This plate carries the turning joint of a glass lifting head. Below it sits a slewing bearing whose inner ring has a 176 mm bore and six M12 threads on a 200 mm circle. A rotary union, 70 mm in diameter with flats 62 mm apart, stands up through the middle and needs 1 mm of float. A gearmotor stands on top, 211.5 mm from the bearing's axis, with a 120 mm flange, a 60 mm spigot and four M8 threads on a 96 mm circle, 35° and 95° to each side of the line that runs out from the bearing's axis; its pinion, 57 mm over the tips, reaches down past the plate. Lugs for the swing joint are welded to the upper face. An upright 800 kg pane puts 1.4 kN·m on the bearing, and the gear mesh adds about 5.4 kN. The head works outdoors; 60 a year.

Gear mesh and bearing both need true seats, and welding the lugs will warp the plate. So it is laser-cut from S355 with its holes, welded, and only then milled, in two set-ups.

The blank is 15 mm thick. The first set-up takes 3 mm off the underside except for a spigot of 175.94 mm, which centres the bearing, and leaves 12 mm elsewhere. In the same set-up the gearmotor's 60 mm seat is bored, so the centre distance of 211.5 mm does not depend on the weld. The pinion passes through that seat with 1.5 mm all round.

The gearmotor's flange stands on the upper face. Left as rolled and welded, that face would tilt the pinion by 0.24° for each 0.5 mm of warp across the flange's 120 mm. So in a second set-up the plate rests on its milled underside, on parallels higher than the spigot, and the upper side is faced down to 11 mm thick over 136 mm round the motor's seat. The cut runs out over the plate's edge and leaves no rim to hold water.

The gearmotor thus stands 1 mm lower than on the unmilled face. The pinion's designer is asked to shorten its neck, between teeth and shoulder, from 11 to 10 mm. The teeth then keep their height, 1 mm above the star plate that turns below them.

The outline is a 148 mm radius round the bearing, joined to a 66 mm lobe that backs the motor's flange. The union's hole is 72 mm with flats at 64 mm. Four 6.6 mm holes inside the spigot drain the plate and take the milling clamps. It is zinc-coated with the seats masked.

The part in FreeCAD (millimetres):

```python
"""Carrier plate. The bearing's seat is z = 0, with its spigot below."""

import math
import FreeCAD as App
import Part
from FreeCAD import Vector

HEAVY = 12
CLEAR = {3: 3.4, 5: 5.5, 6: 6.6, 8: 9, 10: 11, 12: 13.5, 16: 17.5}
MODULE = 3
RING_TEETH = 124
PINION_TEETH = 17
CARRIER_R, CARRIER_LOBE_R = 148, 66
SLEW_IN = 176
PILOT_PLAY = 0.06
CARRIER_PILOT = 3
DRAIN_D = 6.6
CARRIER_DRAIN_R = 62
INNER_BOLT_R = 100
PINION_R, PINION_ANGLE = MODULE * (RING_TEETH + PINION_TEETH) / 2, 20
GEARBOX_BOLT_R = 48
GEARBOX_BOLTS = (-95, -35, 35, 95)
GEARBOX_SPIGOT = 60
GEARBOX_FACE_D, GEARBOX_FACE_Z = 136, 11  # milled after welding, parallel to the bearing's seat
UNION_D = 70
UNION_FLATS = 62
UNION_FLOAT = 1


def polar(r, angle, about=Vector(0, 0, 0)):
    return about + Vector(r * math.cos(math.radians(angle)), r * math.sin(math.radians(angle)), 0)


def holes(points, d, depth):
    """Cutters for round holes up from z = 0."""
    return [Part.makeCylinder(d / 2, depth, p) for p in points]


PINION_AT = polar(PINION_R, PINION_ANGLE)
INNER_BOLTS = [polar(INNER_BOLT_R, a) for a in range(30, 360, 60)]
CARRIER_DRAINS = [polar(CARRIER_DRAIN_R, a) for a in (60, 120, 240, 300)]
GEARBOX_HOLES = [polar(GEARBOX_BOLT_R, PINION_ANGLE + a, PINION_AT) for a in GEARBOX_BOLTS]


def carrier_blank(seat_d):
    """The whole thickness, standing on z = 0, with a gearbox seat of this diameter."""
    thickness = CARRIER_PILOT + HEAVY

    # Two arcs and their common tangents
    half = math.degrees(math.acos((CARRIER_R - CARRIER_LOBE_R) / PINION_R))
    low, high = PINION_ANGLE - half, PINION_ANGLE + half
    a, b = polar(CARRIER_R, high), polar(CARRIER_R, low)
    c, d = polar(CARRIER_LOBE_R, low, PINION_AT), polar(CARRIER_LOBE_R, high, PINION_AT)
    outline = Part.Wire([
        Part.Arc(a, polar(CARRIER_R, PINION_ANGLE + 180), b).toShape(),
        Part.LineSegment(b, c).toShape(),
        Part.Arc(c, polar(CARRIER_LOBE_R, PINION_ANGLE, PINION_AT), d).toShape(),
        Part.LineSegment(d, a).toShape(),
    ])
    blank = Part.Face(outline).extrude(Vector(0, 0, thickness))

    width = UNION_FLATS + 2 * UNION_FLOAT
    union_hole = Part.makeCylinder(UNION_D / 2 + UNION_FLOAT, thickness).common(
        Part.makeBox(width, 2 * UNION_D, thickness, Vector(-width / 2, -UNION_D, 0)))

    cutters = [union_hole]
    cutters += holes(INNER_BOLTS, CLEAR[12], thickness)
    cutters += holes(CARRIER_DRAINS, DRAIN_D, thickness)
    cutters += holes([PINION_AT], seat_d, thickness)
    cutters += holes(GEARBOX_HOLES, CLEAR[8], thickness)
    return blank.cut(cutters)


spigot = (SLEW_IN - PILOT_PLAY) / 2
plate = carrier_blank(GEARBOX_SPIGOT).translated(Vector(0, 0, -CARRIER_PILOT))

below = Vector(0, 0, -CARRIER_PILOT)
around_spigot = Part.makeCylinder(2 * CARRIER_R, CARRIER_PILOT, below).cut(
    Part.makeCylinder(spigot, CARRIER_PILOT, below))
plate = plate.cut(around_spigot)

gearbox_face = Part.makeCylinder(GEARBOX_FACE_D / 2, HEAVY, PINION_AT + Vector(0, 0, GEARBOX_FACE_Z))
plate = plate.cut(gearbox_face)

result = plate.removeSplitter()
Part.show(result)
```
